Each side of a truck's body has a battery opening, 200 mm wide and 715 mm high, in an 8 mm side plate; a 4 mm steel door of 4.3 kg lies in it, flush with the outside. The door needs something to be screwed to at its top and bottom edge: its four M5 × 10 button screws stand 160 mm apart across the opening, centred, and 12 mm in from the opening's upper and lower edge. The battery is 180 mm wide and rolls out through the opening, with its underside 23 mm above the lower edge and its fastening lug 25 mm below the upper one, so nothing may stand in that way. Right behind the side plate, a wall of the body covers 8 mm of the opening's width at each side, which leaves 184 mm between the two. Expect a pull of about 300 N by hand on the door, and 800 pieces a year.

The battery's way decides the height. At the bottom only 23 mm are free and at the top 25, so the ledge is 22 mm high and passes the battery by 1 mm and its lug by 3.

It is a flat strip of 6 mm S235, 180 mm long, laser-cut, tapped M5 and welded along the opening's edge. It stands with its face 4 mm behind the side plate's outside, so that the door lies flush. Its back then stands 2 mm inside the side plate, between the body's two walls, and its length clears each of them by 2 mm. Behind the 4 mm door, the 10 mm screws use the full 6 mm of thread and end level with the ledge's back.

The two holes are symmetrical about the middle, 12 mm up from the welded edge. Turned over, the same piece therefore serves at the top, and on both sides of the truck. At 300 N over four screws, each thread carries 75 N, so strength does not set the thickness; the thread length does.

The part in CadQuery (millimetres):

```python
"""Door ledge. DOOR holds the opening's edges in the truck's coordinates: x and height of one corner, then of the opposite one. The ledge keeps that x; its welded edge is y = 0."""

import cadquery as cq

DOOR = (333, 462, 533, 1177)
LEDGE_H = 22
LEDGE_T = 6
DOOR_SCREWS = [(x, z) for x in (DOOR[0] + 20, DOOR[2] - 20) for z in (DOOR[1] + 12, DOOR[3] - 12)]

ledge = (
    cq.Workplane("XY", origin=(DOOR[0] + 10, 0, 0))
    .box(DOOR[2] - DOOR[0] - 20, LEDGE_H, LEDGE_T, centered=False)
    .faces(">Z")
    .workplane(origin=(0, 0, 0))
    .pushPoints([(x, z - DOOR[1]) for x, z in DOOR_SCREWS[::2]])
    .hole(5)
)

result = ledge
```
